The middle deck of a round robot chassis, carrying electronics above and braking parts below. Coordinates are in mm from the robot's axis, y forward.

- M6 screws or studs: (±55,150), (±83,60), (±106,−190), (±130,−46), (±83,138), (±83,162). The second and third pairs clamp the deck between posts that carry the upper body. The last two pairs hold dampers, 600 N each, which act upright at (±99,150).
- Scanner, M3 from below: (±20,160/200).
- Pressed-in standoffs, 4.2 holes: (0/±75,−41/−171), (97/167,−75/−125).
- Units on M4 screws, without nuts: (±70,83), (±182,23), (182,−15/−57), (±160,±19), (±160,37/75), (±150,−65/−103), (±9,−208), (±67,4/36).
- Cameras at 50° and 130° from x: M4 at radius 177, ±12 across. With their pockets they dip through the deck beyond radius 190, about 92 wide.
- Cable grommets, 32 holes: (±110,12), (±48,−192).
- The drum's inside radius is 248.

200 a year.

Almost everything here is a hole in a flat sheet, so I laser-cut the plate from 4 mm mild steel and powder-coat it. The units need threads without nuts, and 4 mm gives M4 more than five turns. The upper body's weight doesn't bend the plate, because the posts above stand on posts below and only squeeze it.

The dampers do bend it. Their screws sit 28 mm beside the front posts, but the force acts 16 mm further out, so the lever is 44 mm and the moment 600 × 44 = 26,400 N mm. On a strip of plate 60 mm wide, less the post's 6.6 mm hole, that makes 6 × 26,400 / (53.4 × 4²) = 185 N/mm². Mild steel yields at 235, so 4 mm holds.

The outline is a disc of 220 mm radius, well inside the drum. At the rear posts that is too small: their holes reach 221 mm and would break out. Two ears of 14 mm radius close round them, which saves enlarging the whole disc.

The cameras get two notches, 112 mm wide, from radius 188 outward. The holes for standoffs and threads are drilled, as they need a truer size than the laser's cut.

The model, in CadQuery:

```python
"""Middle plate."""

import cadquery as cq

POCKET_TURN = 50
MIDDLE_Z = 193
MIDDLE_T = 4
MIDDLE_R = 220
SHELF = MIDDLE_Z + MIDDLE_T
POST_X = 55
POST_Y = 150
EAR_R = 14
LOWER_WAYS = [(-110, 12), (110, 12), (-48, -192), (48, -192)]
WAY_D = 32
CLEAR = {3: 3.4, 4: 4.5, 5: 5.5, 6: 6.6, 8: 9}  # ISO 273 medium
STANDOFF_D = 4.2
CASTER_X = 130
REAR_CASTER_Y = -155
PIVOT_Y = 60
CARRIER_W = 50
PIVOT_BLOCK_X = 83
BUFFER_Y = -46
DAMPER_Y = 150
DAMPER_LUG = (20, 40, 20)
DAMPER_LUG_PITCH = 24
PIN_L = 12
BRIDGE_POST = (-24, -35)
CARRIER_SIDE = CARRIER_W / 2
RELAY_X = 160
RELAY_YS = (0, 56)
RELAY_HOLES = 38
RESISTOR_AT = (150, -84)
SOCKET_FEET = [(-9, -208), (9, -208)]
SCANNER_Y = 180
SCANNER_HOLES = 40
SILL_FEET = [(s * x, y) for s in (1, -1) for x, y in ((70, 83), (182, 23))]
BRACKET_R = 177
BRACKET_PITCH = 24
COMPUTER_Y, COMPUTER_HOLES, GYRO_AT, GYRO_HOLES = 20, (134, 32), (182, -36), 42
BOARD_INSET = 5
POWER_BOARD, POWER_MIDDLE, POWER_AT, CONTROL_BOARD, CONTROL_AT = (160, 140), (0, 20), (0, -126), (80, 60), (132, -100)


def grid(width, length, about=(0, 0)):
    return [(about[0] + i * width / 2, about[1] + j * length / 2) for i in (1, -1) for j in (1, -1)]


def flat(place, points):
    return [(place * cq.Location(cq.Vector(*p))).toTuple()[0][:2] for p in points]


def board_holes(size, about=(0, 0)):
    return grid(size[0] - 2 * BOARD_INSET, size[1] - 2 * BOARD_INSET, about)


def pair(x, y):
    return [(x, y), (-x, y)]


FRONT_POSTS, PIVOT_BLOCKS = pair(POST_X, POST_Y), pair(PIVOT_BLOCK_X, PIVOT_Y)
REAR_POSTS = pair(CASTER_X + BRIDGE_POST[0], REAR_CASTER_Y + BRIDGE_POST[1])
UPPER_POSTS = PIVOT_BLOCKS + REAR_POSTS
BUFFERS = pair(CASTER_X, BUFFER_Y)
DAMPER_X = CASTER_X - CARRIER_SIDE - PIN_L / 2
DAMPER_LUGS = pair(DAMPER_X - (PIN_L + DAMPER_LUG[0]) / 2, DAMPER_Y)
DAMPER_FEET = [(x, y + s * DAMPER_LUG_PITCH / 2) for x, y in DAMPER_LUGS for s in (1, -1)]
RELAY_FEET = [p for y in RELAY_YS for p in grid(2 * RELAY_X, RELAY_HOLES, (0, y))] + grid(2 * RESISTOR_AT[0], RELAY_HOLES, (0, RESISTOR_AT[1]))
GYRO_FEET = [(GYRO_AT[0], GYRO_AT[1] + s * GYRO_HOLES / 2) for s in (1, -1)]
POWER_HOLES = board_holes(POWER_BOARD, POWER_MIDDLE)
POWER_HOLES += [(0, y) for _, y in POWER_HOLES[:2]]
CONTROL_HOLES = board_holes(CONTROL_BOARD)
BOARD_POSTS = flat(cq.Location(cq.Vector(*POWER_AT)), POWER_HOLES) + flat(cq.Location(cq.Vector(*CONTROL_AT)), CONTROL_HOLES)
POCKET_TURNS = (POCKET_TURN, 180 - POCKET_TURN)
BRACKETS = [
    cq.Location(cq.Vector(0, 0, 0), cq.Vector(0, 0, 1), turn) * cq.Location(cq.Vector(BRACKET_R, 0, SHELF))
    for turn in POCKET_TURNS
]
BRACKET_HOLES = [(0, -BRACKET_PITCH / 2), (0, BRACKET_PITCH / 2)]

part = cq.Workplane("XY").circle(MIDDLE_R).extrude(MIDDLE_T)
part = part.union(cq.Workplane("XY").pushPoints(REAR_POSTS).circle(EAR_R).extrude(MIDDLE_T))

pocket = (
    cq.Workplane("XY")
    .box(64, 112, MIDDLE_T, centered=(True, True, False))
    .edges("|Z")
    .fillet(6)
    .translate((MIDDLE_R, 0, 0))
)
for turn in POCKET_TURNS:
    part = part.cut(pocket.rotate((0, 0, 0), (0, 0, 1), turn))

for holes, size in (
    (LOWER_WAYS, WAY_D),
    (FRONT_POSTS + UPPER_POSTS + BUFFERS + DAMPER_FEET, CLEAR[6]),
    (grid(SCANNER_HOLES, SCANNER_HOLES, (0, SCANNER_Y)), CLEAR[3]),
    (BOARD_POSTS, STANDOFF_D),
    (SILL_FEET + GYRO_FEET + RELAY_FEET + SOCKET_FEET + grid(*COMPUTER_HOLES, (0, COMPUTER_Y)), 4),
    ([p for bracket in BRACKETS for p in flat(bracket, BRACKET_HOLES)], 4),
):
    part = part.cut(cq.Workplane("XY").pushPoints(holes).circle(size / 2).extrude(MIDDLE_T))

result = part
```
